A gripper that turns microplates over hangs from a carriage by its shaft; this part is the bearing housing between them. We build 200 instruments a year, with one housing each.

The carriage's flat underside lies 22 mm above the shaft's axis and is 76 mm wide. A charged grid passes 27.5 mm below the axis.

The shaft runs in two flanged bearings F6900, 22 mm outside with 25 mm flanges. Its shoulder and its clip are 29 mm apart, and each bearing's inner ring stands 1.5 mm proud of the face that its flange rests on.

The shaft carries a 4 mm cross pin, 5.5 mm ahead of the shoulder, that reaches 20 mm out on one side. Stop it when it lies level, left and right, after half a turn over the top.

A hand can press 50 N on the plate 163 mm ahead of the shoulder, or roll the gripper against its stop with 3 N·m. Cleaning is with 70% ethanol.

Shoulder and clip are 29 mm apart and the rings take 1.5 mm at each end, so the block is 26 mm deep. I mill it from 6061 and anodise it. One 21.99 mm bore runs right through, which keeps both pressed-in bearings in line.

The body is 44 mm wide and ends 18 mm below the axis, 9.5 mm above the grid. Two ears, 8 mm high, take M4 screws from below, 32 mm either side of the axis, where a key passes the body. A press on the plate's front edge tips the block about its rear edge and pulls each screw with 50 x 190 / 13 / 2 = 365 N. The ear then sees about 365 x 10 / (26 x 8² / 6) = 13 MPa.

For stops I press in two 4 mm hardened dowels, 17 mm out and 4 mm below the axis, so the cross pin rests level on them. A roll of 3 N·m loads one with 3,000 / 17 = 176 N; 17 mm of each dowel sits in the block.

CAD program (build123d, mm):

```python
"""Flip block. The origin is on the shaft's axis, 77.5 mm ahead of its shoulder; Y runs to the rear, Z up."""

from functools import cache
from build123d import *

X, Y, Z = Vector(1, 0, 0), Vector(0, 1, 0), Vector(0, 0, 1)
CLEAR = {3: 3.4, 4: 4.5, 5: 5.5, 8: 9}


def pm(half, middle=0):
    return middle - half, middle + half


def grid(us, vs):
    return [(u, v) for u in us for v in vs]


FLIP_SEAT = 21.99
FLIP_TOP = 22
FLIP_BLOCK_Y = (79, 105)
EAR_X = 32
STOP_PINS = grid(pm(17), [-4])


def on(point, way=Z, across=None):
    return Location(Plane(point, x_dir=across or (Y if way.X else X), z_dir=way))


def down(points, z):
    return [on((x, y, z), -Z) for x, y in points]


def front(points, y):
    return [on((x, y, z), -Y) for x, z in points]


def rear(points, y):
    return [on((x, y, z), Y) for x, z in points]


def rect(us, vs, r=0, mode=Mode.ADD):
    with Locations((sum(us) / 2, sum(vs) / 2)):
        size = abs(us[1] - us[0]), abs(vs[1] - vs[0])
        RectangleRounded(*size, r, mode=mode) if r else Rectangle(*size, mode=mode)


def upright(y):
    """A sketch plane in x and z; it is extruded toward the front."""
    return Plane.XZ.offset(-y)


def holes(spots, d, depth=None):
    with Locations(*spots):
        Hole(d / 2, depth)


PIN_SEAT = 3.98


def hanger(ys, drop):
    """A plate that hangs under the cross carriage by two ears."""
    with BuildSketch(upright(ys[1])) as outline:
        rect(pm(22), (-drop, FLIP_TOP))
        rect(pm(EAR_X + 6), (FLIP_TOP - 8, FLIP_TOP))
        fillet([v for v in outline.vertices() if abs(v.X) < EAR_X], 5.5)
    extrude(outline.sketch, ys[1] - ys[0])
    holes(ear_screws(ys), CLEAR[4])


def ear_screws(ys):
    return down(grid(pm(EAR_X), [sum(ys) / 2]), FLIP_TOP - 8)


@cache
def make_flip_block():
    with BuildPart() as p:
        hanger(FLIP_BLOCK_Y, 18)
        holes(rear([(0, 0)], FLIP_BLOCK_Y[0]), FLIP_SEAT)
        holes(front(STOP_PINS, FLIP_BLOCK_Y[0]), PIN_SEAT)
    return p.part


result = make_flip_block()
```
